- Closes the top of a clear infrared lens, the highest point of a robot vacuum cleaner.
- Datum: the lens's axis and its flat upper rim.
- The lens is polycarbonate. Its rim is 17.2 mm outside with a 14.0 mm bore; further down the lens is 18 mm across, and at its foot, 6.2 to 7 mm below the rim, 19.2 mm.
- The bore's wall is 1.8 mm deep. From there a cone falls to 5.5 mm depth at the centre. It reflects light only while air lies on it, so nothing may touch it.
- The cap may rise up to 5 mm above the rim.
- It scrapes along the underside of furniture at up to 0.5 m/s, and must keep dust out for good.
- 300,000 a year, one per robot.

Since the lens is polycarbonate, the cap is too: the two then weld into one closed piece, and PC stands knocks from furniture. It is a straight-pull moulding in a dark colour.

A ring 14.04 mm across fits the 14.0 mm bore with a trace of squeeze, which centres the cap for welding. It goes 1.6 mm deep, 0.2 mm short of the cone's edge, and its inside is open, so air stays over the whole cone.

The disc is 18.6 mm across and overhangs the 18 mm lens by 0.3 mm all round, so furniture meets the cap before the clear wall. Only the lens's foot stands 0.3 mm out beyond the cap: an edge that reaches 5.6 to 7 mm below the rim meets the foot first. The disc stands 2.5 mm above the rim, with its upper edge rounded to 1 mm so that it slides under an obstacle. A recess inside thins the middle to 1.7 mm, nearer to the ring's 1.2 mm wall.

CAD program (CadQuery, mm):

```python
"""Turret cap. z is the height above the floor: the lens's rim lies at z = 89.5, and its axis is the z axis."""

import cadquery as cq

TURRET_D = 18
TURRET_TOP = 92
LENS_TOP = 89.5

r = TURRET_D / 2
part = (
    cq.Workplane("XZ")
    .polyline([
        (0, TURRET_TOP),
        (r + 0.3, TURRET_TOP),
        (r + 0.3, LENS_TOP),
        (r - 1.98, LENS_TOP),
        (r - 1.98, LENS_TOP - 1.6),
        (r - 3.2, LENS_TOP - 1.6),
        (r - 3.2, LENS_TOP + 0.8),
        (0, LENS_TOP + 0.8),
    ])
    .close()
    .revolve(360, (0, 0, 0), (0, 1, 0))
    .faces(">Z")
    .edges()
    .fillet(1)
)

result = part
```
